Flat deck of a paint robot; x from its middle, y from the drive axle, in mm. It lies on three cross tubes, with M6 screws at (±130,−503), (±300,−228), (±150,175). M8 bolts pass at (±240,−228). M4 screws from above hold: battery bay (±86,−10/145), driver (±69,−169/−93), converter (148,51/139), pump (117/193,−385/−315), valve (258,−362/−308), clips (160.75,−145/−75). M4 studs point down at (±100,−55). Cables rise through 40 mm grommet holes at (±104,−150). A walled tray, welded on and centred at (0,−390), spreads a 295 N can; its 12 mm drains are at (±55,−465/−280). Splash walls, about 170 high and spot welded on, stand along x = ±203 and y = −194. Keep clear of castor plates (x 175 to 277, y below −498), wheels (beyond x = 217, y within ±190) and the body (x = 295 at y = −488, 347 at −303). Wet, with paint spills. 300 a year.

The tray stiffens the sheet under the can. The 4 kg battery stands in the 403 mm span between the two rear tubes, where the bare sheet would sag some 2 mm under it; the splash walls welded along both edges stiffen it there. The other units are light, so thin sheet will do: 1.21 mm DC01, about 3.4 kg. Everything lies in one plane, so the laser cuts outline and holes in one go and nothing is bent.

The outline follows the obstacles. A tongue 300 mm wide passes between the castor plates to reach the front tube. Behind it the deck widens to 652 mm, inside the body, for pump and valve. Between the wheels it narrows to 408 mm, just past the splash walls.

The sheet is too thin to tap, so the 18 M4 points are 5.4 mm holes for clinched nuts, which stay put when a unit is unscrewed from above. The M6 holes are 6.6 mm. Drains match those of the tray. Powder coat, put on after the tray and the walls are welded, protects it, with the nut and stud holes masked. Powder does not reach between the welded faces, so the seams round the walls' feet, round the tray and in the drains must be sealed.

CAD program (build123d, mm):

```python
"""Floor."""

from build123d import *

SIDES = (1, -1)
THIN = 1.21
CLEAR = {3: 3.2, 4: 4.5, 5: 5.5, 6: 6.6, 8: 9}  # clearance holes by thread
CLINCH_HOLE = {4: 5.4, 5: 6.4}
MID_CROSS_Y = -228
CASTOR_CROSS_Y = -503
FLOOR_CROSS_Y = 175
FLOOR_SCREW_X = {MID_CROSS_Y: 300, CASTOR_CROSS_Y: 130, FLOOR_CROSS_Y: 150}  # by cross tube
LEG_X = 240
CAN_Y = -390
FLOOR_OUTLINE = [(150, -516), (150, -488), (274, -488), (326, -303), (326, -214), (204, -214), (204, 225)]
DRAINS, DRAIN_D = [(s * 55, CAN_Y + y) for s in SIDES for y in (-75, 110)], 12
BAY_SCREWS = [(s * 86, y) for s in SIDES for y in (-10, 145)]
DRIVER_Y = -131
DRIVER_SCREWS = [(s * 69, DRIVER_Y + t * 38) for s in SIDES for t in SIDES]
CONVERTER_AT = (148, 95)
CONVERTER_SCREWS = [(CONVERTER_AT[0], CONVERTER_AT[1] + t * 44) for t in SIDES]
GROMMETS, GROMMET_HOLE = [(s * 104, -150) for s in SIDES], 40
PUMP_AT = (155, -365)
PUMP_SCREWS = [(PUMP_AT[0] + s * 38, PUMP_AT[1] + y) for s in SIDES for y in (-20, 50)]
VALVE_AT = (280, -335)
VALVE_SCREWS = [(VALVE_AT[0] - 22, VALVE_AT[1] + t * 27) for t in SIDES]
LOOM_X = 172
LOOM_CLIPS = [(LOOM_X, -75), (LOOM_X, -145)]
CLIP_NECK = 8  # from a clip's screw to what it holds
MOTOR_CLIP_STUDS = [(s * 100, -55) for s in SIDES]
LOOM_D = 6.5
FLOOR_SCREWS = [(s * x, y) for y, x in FLOOR_SCREW_X.items() for s in SIDES]
ARCH_FEET = [(s * LEG_X, MID_CROSS_Y) for s in SIDES]
LOOM_CLIP_SCREWS = [(x - CLIP_NECK - LOOM_D / 2, y) for x, y in LOOM_CLIPS]
FLOOR_NUTS = BAY_SCREWS + DRIVER_SCREWS + CONVERTER_SCREWS + PUMP_SCREWS + VALVE_SCREWS + LOOM_CLIP_SCREWS

with BuildPart() as floor:
    with BuildSketch() as outline:
        Polygon(*FLOOR_OUTLINE, *[(-x, y) for x, y in FLOOR_OUTLINE[::-1]], align=None)
        fillet(outline.vertices(), 8)
        for places, d in ((FLOOR_SCREWS, CLEAR[6]), (FLOOR_NUTS, CLINCH_HOLE[4]), (GROMMETS, GROMMET_HOLE), (DRAINS, DRAIN_D), (MOTOR_CLIP_STUDS, 4),
                          (ARCH_FEET, CLEAR[8])):
            with Locations(*places):
                Circle(d / 2, mode=Mode.SUBTRACT)
    extrude(amount=THIN)

result = floor.part
```
